In a hot-gas valve, a loose polyimide ring sits in a recess under the plug and seals against the body. We need the part that keeps this ring in the plug when it lifts. Depths count from the recess floor toward the seat.

- The ring touches the floor with a bead 1.5 mm high. Its inner lip lies between 1.5 and 4.5 mm and has a 43 mm bore. Below the lip the bore is 51 mm.
- The plug has an M6 thread on its axis.
- The body's seat is at 12 mm. Its port is only 40 mm wide one way, so a wider part would face the seat. Only the ring may touch it.
- The 7 kN closing force has to pass through the ring's beads, and tightening the retainer must not squeeze them.
- The gas is nitrogen with up to 5% hydrogen, at up to 14 bar, and the valve must stand 280 °C.
- 80 are needed each year.

The ring must be held without being clamped, so the retainer is a stepped disc that stops metal to metal on the plug. Its hub is 4.7 mm high and its rim 5.8 mm thick. A hub of 4.5 mm, exactly the lip's 3 mm plus the bead's 1.5 mm, would leave no play. From 20 to 280 °C the polyimide grows about 0.04 mm more than the steel over this height, so the rim would squeeze the bead, and so would a ring cut slightly thick. The hub's extra 0.2 mm prevents both: with the heights of hub and ring each held to ±0.05 mm, at least 0.06 mm of play is left in the heat. The screw's force goes through the hub into the plug, and the polyimide is loaded only when the valve shuts.

The hub is 42.6 mm and the rim 50.6 mm in diameter, each 0.2 mm clear of the ring all round. The rim reaches 3.8 mm under the lip and holds it round the whole circle, which a few separate clips would not do.

In all it is 10.5 mm thick. That leaves 1.5 mm to the seat, so the disc can't take the closing force from the bead. A 6.5 mm hole passes one central M6 screw, whose head hangs into the open port.

It is turned from 316L, which stands the heat and suits the pure gas. All its faces are round, so it needs no milling.

The model, in CadQuery:

```python
"""Regen retainer. z counts from the body's seat; the recess floor is at z = 12."""

import cadquery as cq

SEAL_T = 12
BEAD_H = 1.5
SEAL_LIP = 3
LIP_PLAY = 0.2  # the polyimide outgrows the steel in the heat
RETAINER_AT = 1.5
retainer = (51, 43)
screw = 6

(rim, hub), ledge = retainer, SEAL_T - BEAD_H - SEAL_LIP - LIP_PLAY

result = (
    cq.Workplane("XY", origin=(0, 0, RETAINER_AT))
    .circle((rim - 0.4) / 2)
    .extrude(ledge - RETAINER_AT)
    .faces(">Z")
    .workplane()
    .circle((hub - 0.4) / 2)
    .extrude(SEAL_T - ledge)
    .faces(">Z")
    .workplane()
    .hole(screw + 0.5)
)
```
